A manipulator's yoke swings about a vertical pin held between two base plates. The arm's leads are tied to the top of the same pin, where they twist least.

Heights are from the bottom plate's inner face.
- Bottom plate: 9.53 mm thick below zero, bored 16 mm.
- Yoke bushes: 20 mm bore, centred at 11 and 80 mm.
- Top plate: 91 to 100.5 mm, bored 20 mm, with an M5 set screw from the side at 95.8 mm.
- A retaining cap, bored 16 mm, lies on the top plate.
- Three 10 mm leads cross the axis with their undersides at 127.5 mm, held by a tie 4.8 mm wide that passes 9.5 mm below them.
- Load: 270 N m of tilting moment, and 3.2 kN sideways midway between the bushes.
- The pin goes in from above, in seawater service; 40 a year.

Three sections do the locating. The 19.95 mm body runs in the bushes and the top plate. A 15.95 mm spigot enters the bottom plate, so the body's shoulder stands on that plate and the pin cannot drop through. Above the top plate it steps down again to a 15.95 mm post, and the cap bears on that upper shoulder.

The tilting moment puts 270 / 0.1 = 2.7 kN on each plate, and the side force adds 1.6. Acting 16 mm from a bush's centre, that makes 69 N m, or about 88 MPa in the body. 316 stainless has ample reserve and needs no coating where the bushes rub.

The post rises 27 mm, to where the leads lie. A 6.5 mm cross hole lets the tie through below them and keeps it from slipping off. The pin is turned from bright bar, cross-drilled and ground.

The part in CadQuery (millimetres):

```python
"""Slew pin. z = 0 is the shoulder that stands on the bottom plate; the harness is tied to the post on top."""

import math
import cadquery as cq

LEAD = 0.5  # lead-in chamfer of bores, pins and spigots
RUN = 0.05  # running play, off the shaft
GAP = 91  # between the base plates
BASE_T = 9.53
SLEW_PIN_D, POST_D, POST_H, TIE_HOLE = 20, 16, 27, 6.5
TIE_W = 4.8

top = GAP + BASE_T
pin = cq.Workplane("XY").circle((SLEW_PIN_D - RUN) / 2).extrude(top).edges("%CIRCLE").chamfer(LEAD)
spigot = cq.Workplane("XY").circle((POST_D - RUN) / 2).extrude(-BASE_T).faces("<Z").edges().chamfer(LEAD)
post = (
    cq.Workplane("XY", origin=(0, 0, top))
    .circle((POST_D - RUN) / 2)
    .extrude(POST_H)
    .faces(">Z")
    .edges()
    .chamfer(1)
)

tie_z = top + POST_H - BASE_T - math.sqrt(TIE_HOLE**2 - TIE_W**2) / 2
tie_hole = cq.Workplane("XZ", origin=(0, 0, tie_z)).circle(TIE_HOLE / 2).extrude(POST_D, both=True)

result = pin.union(spigot).union(post).cut(tie_hole)
```
